We need one block that closes either end of a lead screw slide, 100 a year. Datum: top face z 0, inner face x 0, middle y 0, x outward.

- Base plate on top, with M6 threads at x 11, y ±30.
- Rail at the inner face: spigots 9.8 across and 3.2 long, tapped M6, at y ±20, z −9.
- Lead screw on y 0, z −14.5. Its 10 mm thread runs 1 past the inner face, then an 8 mm journal turns in a press-in bush, 10 outside, with a flange 15 × 1 and 4.5 of body.
- Outside the bush a collar takes 1.5 kN of thrust. At one end it is 20 across and 10 long, its set screw reached from above at x 15.55. At the other it is 15 across and stands out.
- There a flange covers the outer face: spigot 22 × 2, M4 screws at y ±13, z −24. It must run true to the screw.

Leave two spare M6 threads underneath for accessories. Damp, no grease.

Everything turns on one line, so the bush's seat and the 22 mm collar room are finished in one set-up from the outer face. The same room then centres the flange's spigot.

The room is 12.5 deep: 1 for the bush's flange, 10 for the collar, and the rest for play. With the axis 14.5 down, a height of 29 leaves 3.5 of wall above and below the room. At the inner face an 11 mm recess, 2 deep, takes the end of the screw's thread.

The rail's screws sit in counterbores outside, and its spigots bottom in seats 3 deep, so the block bears squarely. The mounting screws come from below. A 6 mm hole from the top reaches the collar's set screw. Both ends have it, so one part serves both.

Milled 6061, anodised for the damp. At 100 a year a casting die would not pay.

CAD program (build123d, mm):

```python
"""End block. x runs outward from the inner face, z = 0 is the mounting face."""

import math
from collections import namedtuple
from build123d import *

Thread = namedtuple("Thread", "d pitch clear")
M4 = Thread(4, 0.7, 4.5)
M6 = Thread(6, 1, 6.6)
LEAD_IN = 0.3  # chamfer at the mouth of every seat and tapped hole
DRILL_POINT = 140
TAP_RUN_OUT = 2  # pitches of drilled hole beyond a blind thread
M6_HEAD_BORE = 11  # for ISO 4762 M6
AXIS_DROP = 14.5
STROKE = 50
CARRIAGE_L = 69
SPAN = CARRIAGE_L + STROKE  # between the end blocks
BOLT_Y = 30  # the two rows of M6 screws in end blocks and carriage
END_L, END_W, END_H, END_CHAMFER = 22, 74, 29, 0.5
END_HEAD_SINK = 4.8  # the screw heads stand a little proud
SPARE_X, SPARE_Y, SPARE_TAP = 5, 20, 8  # open M6 holes for accessories
FLANGE_SCREW_Y, FLANGE_SCREW_DROP = 13, 24
RELIEF_D, RELIEF_DEPTH = 6, 10  # opens the flange screws' holes from the inner face
RAIL_HEAD_SINK = 6.5
THREAD_ROOM_D, THREAD_ROOM_DEPTH = 11, 2  # takes the end of the lead screw's thread
COLLAR_ROOM_D, COLLAR_ROOM_DEPTH = 22, 12.5
KEY_HOLE_D = 6  # passes the setting collar's grub screw and its key, and goes on through the base plate
SHAFT_Y = 20
SHAFT_DROP = 9
SPIGOT_SEAT, SPIGOT_SEAT_DEPTH = 10, 3
BUSH_OD = 10
BUSH_T = 1
COLLAR_L = 10
END_PLAY = 0.1
END_X = SPAN / 2
FLANGE_X = END_X + END_L
BUSH_X = FLANGE_X - COLLAR_ROOM_DEPTH
THRUST_X = BUSH_X + BUSH_T + END_PLAY / 2
COLLAR_X = THRUST_X + COLLAR_L / 2
UP = (0, 0, 1)
DOWN = (0, 0, -1)
RIGHT = (1, 0, 0)
LEFT = (-1, 0, 0)
SIDES = (-1, 1)
HANGING = (Align.CENTER, Align.CENTER, Align.MAX)
END_BORE = [(0, 0, -AXIS_DROP)]
END_RAIL_HOLES = [(0, j * SHAFT_Y, -SHAFT_DROP) for j in SIDES]
END_FLANGE_HOLES = [(0, j * FLANGE_SCREW_Y, -FLANGE_SCREW_DROP) for j in SIDES]
END_MOUNT_HOLES = [(END_L / 2, j * BOLT_Y, -END_H) for j in SIDES]
END_SPARE_HOLES = [(SPARE_X, j * SPARE_Y, -END_H) for j in SIDES]
END_KEY_HOLE = [(COLLAR_X - END_X, 0, 0)]


def moved(points, x=None, y=None, z=None):
    """The same pattern on another face."""
    return [tuple(old if new is None else new for old, new in zip(p, (x, y, z))) for p in points]


def facing(way, points):
    """Places for holes in a face that looks that way."""
    return Locations(*[Plane(p, z_dir=way).location for p in points])


def point_length(d):
    return d / 2 / math.tan(math.radians(DRILL_POINT / 2))


def drilled(d, depth):
    """A blind hole that ends in the drill's point."""
    Hole(d / 2, depth)
    with Locations((0, 0, -depth)):
        Cone(0, d / 2, point_length(d), align=HANGING, mode=Mode.SUBTRACT)


def seat(d, depth):
    """A hole with a lead-in."""
    CounterSinkHole(d / 2, d / 2 + LEAD_IN, depth, 90)


def lead_in(d):
    Cone(d / 2, d / 2 + LEAD_IN, LEAD_IN, align=HANGING, mode=Mode.SUBTRACT)


def tapped(thread, depth):
    drilled(thread.d - thread.pitch, depth + TAP_RUN_OUT * thread.pitch)
    seat(thread.d, depth)


with BuildPart() as block:
    Box(END_L, END_W, END_H, align=(Align.MIN, Align.CENTER, Align.MAX))
    chamfer(block.edges().group_by(Axis.Z)[0], END_CHAMFER)
    with facing(LEFT, END_BORE):
        Hole(BUSH_OD / 2, END_L)  # H7
        seat(THREAD_ROOM_D, THREAD_ROOM_DEPTH)
    with facing(RIGHT, moved(END_BORE, x=END_L)):
        seat(COLLAR_ROOM_D, COLLAR_ROOM_DEPTH)
    with facing(RIGHT, moved(END_BORE, x=END_L - COLLAR_ROOM_DEPTH)):
        lead_in(BUSH_OD)
    with facing(LEFT, END_RAIL_HOLES):
        seat(SPIGOT_SEAT, SPIGOT_SEAT_DEPTH)
    with facing(RIGHT, moved(END_RAIL_HOLES, x=END_L)):
        CounterBoreHole(M6.clear / 2, M6_HEAD_BORE / 2, RAIL_HEAD_SINK, END_L)
    with facing(LEFT, END_FLANGE_HOLES):
        drilled(RELIEF_D, RELIEF_DEPTH)
    with facing(RIGHT, moved(END_FLANGE_HOLES, x=END_L)):
        seat(M4.d, END_L - RELIEF_DEPTH)
    with facing(DOWN, END_MOUNT_HOLES):
        CounterBoreHole(M6.clear / 2, M6_HEAD_BORE / 2, END_HEAD_SINK, END_H)
    with facing(DOWN, END_SPARE_HOLES):
        tapped(M6, SPARE_TAP)
    with facing(UP, END_KEY_HOLE):
        Hole(KEY_HOLE_D / 2, AXIS_DROP)

result = block.part
```
